We need the piece that takes the bolts of a battery's clamping plate. There are three in each pack, so 6,000 a year.

It sits at the top of a wall folded from 2 mm steel sheet, a channel 204.5 mm long between its flanges and 10 mm deep inside, with 2 mm inside radii. In the middle of the pack two such channels face each other, with 20 mm between their webs. At the sides there is only one, with open space beyond. One piece should fit all three places.

The plate is 5 mm thick, and its underside comes to rest 3 mm above the wall's top edge. Its M6 × 30 bolts lie 10 mm from the web, at 36.55, 91.55, 141.55 and 191.55 mm from the inside of the rear flange. They must catch while the plate is still 14.4 mm too high.

The worst bolt pulls 1.9 kN. The piece must stay joined to the wall for good.

Flat bar of S235, 20 × 6 mm, is a stock section that fills the space between the two webs. It is sawn to length, drilled and tapped M6, then welded to the wall.

Six millimetres gives a thread one diameter long. Counting half of the thread's cylinder, π × 6 × 6 / 2 = 57 mm², 1.9 kN makes 34 MPa of shear. At the start a bolt reaches 30 − 5 − 14.4 = 10.6 mm below the bar's upper face, so it fills the whole thread before it pulls.

The length is 198.5 mm. That leaves 3 mm at each end, which clears the channel's inside radii. Half of the thickness stands above the wall's edge: the plate seats on the bar, and the step leaves room for the weld. At the sides the bar lies against its one web and reaches 10 mm past the flanges.

The part in CadQuery (millimetres):

```python
"""Wall bar. The origin is the middle of its upper face; +y points to the rear flange, whose inside lies at y = 102.25."""

import cadquery as cq

DEPTH = 260
SHEET = 1.5
BACK_Y = DEPTH / 2
CELL_H = 204.6
LINER = 0.5
BAY_PLAY = 1.5
WALL_FRONT = -80
WALL_D = BACK_Y - SHEET - WALL_FRONT
WALL_Y = WALL_FRONT + WALL_D / 2
WALL_BAR = (20, WALL_D - 10, 6)
RIB_H = 15
BAY_BACK = BACK_Y - SHEET - RIB_H
BAY_D = CELL_H + 2 * LINER + BAY_PLAY
BAY_Y = BAY_BACK - BAY_D / 2
PRESS_BOLT_Y = [BAY_Y + y for y in (-75, -25, 25, 80)]

bar = (
    cq.Workplane("XY")
    .rect(WALL_BAR[0], WALL_BAR[1])
    .extrude(-WALL_BAR[2])
    .pushPoints([(0, y - WALL_Y) for y in PRESS_BOLT_Y])
    .hole(6)  # M6
)

result = bar
```
